An owner, perhaps with wet hands or gloves, turns this knob to set a robotic mower's cutting height. It turns 300° between stops and may be forced against them with 4 N m. It lives outdoors in full sun.

Take z from the floor of the round well it stands in, on the knob's axis.
- Drive: a coupler rises through the floor as a hexagon 15 mm across flats, from z 0.5 to 12, with one corner cut back to 7.35 mm from the axis so that it fits one way only. It is hollow, Ø9.6, down to z -1, where a 3.9 mm thread-forming screw comes up.
- Dial ring: hole Ø62.6, top face at z 10, height ticks round the hole, one every 60°. The coupler's cut corner points at the tick that is set. The knob must show which tick is set.
- The coupler floats 0.6 mm to any side, and the knob with it.
- Free height above the floor: 60 mm.

Quantity: 20,000 a year.

A plain round knob is hard to hold at 4 N m with wet hands, so a bar about 11.5 mm wide crosses the dome and stands to z 27.5. Fingers 50 mm apart on it need 80 N each. The bar is hollow with 2.5 mm walls, and cross webs stop them from squeezing in.

I mould it in ASA for the sun. The skirt is Ø61.4 at its foot and tapers, so at the dial ring it keeps about 0.7 mm all round and doesn't rub when it floats by 0.6.

Torque leaves through a keyed hexagon socket. Its flats press near the five full corners, about 3.5 mm off their middles, with some 230 N each. A Ø8.2 boss inside the socket reaches down into the coupler's hollow and takes the screw, which therefore only holds the knob down. A shallow tick at one end of the bar points at the scale.

The part in build123d (millimetres):

```python
"""Height knob. A hexagon socket takes the hand's torque, and a boss inside it the screw. z = 0 is the floor of the dial's well."""

from math import cos, radians, sin, tan
from build123d import *

DRAFT = 0.6
THIN = 2.5
THIN_R = THIN / 2
BIG_PILOT = 3.2
BIG_BOSS = 9
WELL_Z = 189  # the well's floor, over the ground; the _Z heights below are also over the ground
KNOB_D, KNOB_RIM_Z, KNOB_CROWN_Z, GRIP_W, GRIP_Z, GRIP_R = 61, 204, 207, 11.5, 216.5, 5
KNOB_HEX = 15
KNOB_WEBS_X = (17, 23)
HEX_KEY = 0.49


def polar(r, angle):
    return r * cos(radians(angle)), r * sin(radians(angle))


def around(r, count, first=0):
    return [polar(r, first + 360 * k / count) for k in range(count)]


def at_height(edges, z):
    return edges.filter_by(lambda edge: all(abs((edge @ u).Z - z) < 1e-4 for u in (0, 0.3, 1)))


def upright(edges):
    return edges.filter_by(lambda edge: abs((edge % 0.5).Z) > 0.9)


def inside_corners(part):
    """The edges along which two faces meet in a hollow."""
    normals, corners = {}, ShapeList()
    for face in part.faces():
        for edge in face.edges():
            normal = face.normal_at(edge @ 0.5)
            if normal.cross(normals.setdefault(edge, normal)).dot(edge % 0.5) < -0.5:
                corners.append(edge)
    return corners


def post(d, root, tip, at=(0, 0), draft=DRAFT):
    """A round post, or the hole that a core pin leaves: d across at its tip, and wider toward its root."""
    plane, h = Plane((*at, root), z_dir=(0, 0, 1 if tip > root else -1)), abs(tip - root)
    return Solid.make_cone(d / 2 + h * tan(radians(draft)), d / 2, h, plane) if draft else Solid.make_cylinder(d / 2, h, plane)


def pilot(d, mouth, floor, at=(0, 0)):
    """The cored hole for a thread-forming screw or a pressed pin: d across at its mouth."""
    return post(d - 2 * abs(floor - mouth) * tan(radians(DRAFT)), mouth, floor, at)


def rib(a, b, root, tip_a, tip_b=None, t=2.0, draft=DRAFT):
    """A drafted rib between two places in plan, t thick at its root; its tip may slope."""
    a, b, slope = Vector(*a, 0), Vector(*b, 0), tan(radians(draft))
    way = (b - a).normalized()
    across = Vector(-way.Y, way.X, 0)

    def corners(za, zb):
        da, db = abs(za - root) * slope, abs(zb - root) * slope
        ends = [(a + way * da + Vector(0, 0, za), t / 2 - da), (b - way * db + Vector(0, 0, zb), t / 2 - db)]
        return Wire.make_polygon([p + across * w for p, w in ends] + [p - across * w for p, w in ends[::-1]])

    return Solid.make_loft([corners(root, root), corners(tip_a, tip_a if tip_b is None else tip_b)], ruled=True)


def profile_face(profile):
    """The face in the xz plane with corners (r, z). A third size is the radius of that corner."""
    face = Face(Wire.make_polygon([(r, 0, z) for r, z, *_ in profile]))
    for r, z, radius in (corner for corner in profile if len(corner) == 3):
        face = face.fillet_2d(radius, face.vertices().sort_by_distance((r, 0, z))[:1])
    return face


def turned(profile):
    """The solid that a profile sweeps about z."""
    return Solid.revolve(profile_face(profile), 360, Axis.Z)


def hexagon(flats, root, tip, draft=DRAFT, keyed=False):
    """keyed: the corner toward +x is cut back."""
    wires = []
    for size, z in ((flats + 2 * abs(tip - root) * tan(radians(draft)), root), (flats, tip)):
        corners, cut = around(size / 3 ** 0.5, 6), HEX_KEY * size
        if keyed:
            corners[:1] = [(cut, side * (size - cut * 3 ** 0.5)) for side in (-1, 1)]
        wires.append(Wire.make_polygon([(x, y, z) for x, y in corners]))
    return Solid.make_loft(wires, ruled=True)


def knob_form(depth, hub=0):
    """The dome and its grip, depth under the outside. hub: the diameter of a post that is left standing in the dome, with a radius round its root."""
    r, rim, crown, top = KNOB_D / 2 - depth, KNOB_RIM_Z - WELL_Z - depth, KNOB_CROWN_Z - WELL_Z - depth, GRIP_Z - WELL_Z - depth
    with BuildPart(mode=Mode.PRIVATE) as grip:
        add(turned([(0, 0), (r - 0.2, 0), (r - 0.7, top, GRIP_R - depth), (0, top)]))
        add(rib((-r - 5, 0), (r + 5, 0), rim - 1, top + 1, t=GRIP_W + 0.5 - 2 * depth, draft=2), mode=Mode.INTERSECT)
        if depth:
            fillet(at_height(grip.edges(), top).filter_by(lambda edge: edge.length > r), THIN_R)
        if hub:
            add(post(hub + 0.4, top + 1, 1), mode=Mode.SUBTRACT)
    with BuildPart() as form:
        with BuildSketch(Plane.XZ) as dome:
            with BuildLine():
                Polyline((0, crown), (0, 0.3 - depth), (r + 0.2, 0.3 - depth), (r - 0.1, rim))
                TangentArc((0, crown), (r - 0.1, rim), tangent=(1, 0))
            make_face()
            if hub:
                Polygon((0, 1), (hub / 2, 1), (hub / 2 + (top - 1) * tan(radians(DRAFT)), top), (0, top), align=None, mode=Mode.SUBTRACT)
                fillet(dome.vertices().sort_by(Axis.Y)[-2:], THIN_R)
        revolve(axis=Axis.Z)
        add(grip.part)
        if not depth:
            fillet(inside_corners(form.part).filter_by(lambda edge: edge.length > r), THIN_R)
    return form.part


def slab(length, width, z0, z1, at=(0, 0)):
    return Solid.make_box(length, width, z1 - z0, Plane((at[0] - length / 2, at[1] - width / 2, z0)))


top = GRIP_Z - WELL_Z
socket = hexagon(KNOB_HEX - 0.1, 0, top, keyed=True)
with BuildPart() as knob:
    add(knob_form(0))
    add(knob_form(THIN, hub=KNOB_HEX + 6.4), mode=Mode.SUBTRACT)
    add(socket.fillet(THIN_R, upright(socket.edges())) & knob_form(THIN), mode=Mode.SUBTRACT)
    add([rib((side * x, -GRIP_W / 2 + 1.2), (side * x, GRIP_W / 2 - 1.2), top - 1.5, KNOB_RIM_Z - WELL_Z - 1.5, t=1.6) for x in KNOB_WEBS_X for side in (-1, 1)])  # webs in the grip
    add(post(BIG_BOSS - 0.8, top - 1.5, -1))
    add(pilot(BIG_PILOT, -1, top - 4), mode=Mode.SUBTRACT)
    add(slab(6, 1.6, top - 0.4, top, (KNOB_D / 2 - 12, 0)), mode=Mode.SUBTRACT)  # the tick that points at the dial

result = knob.part
```
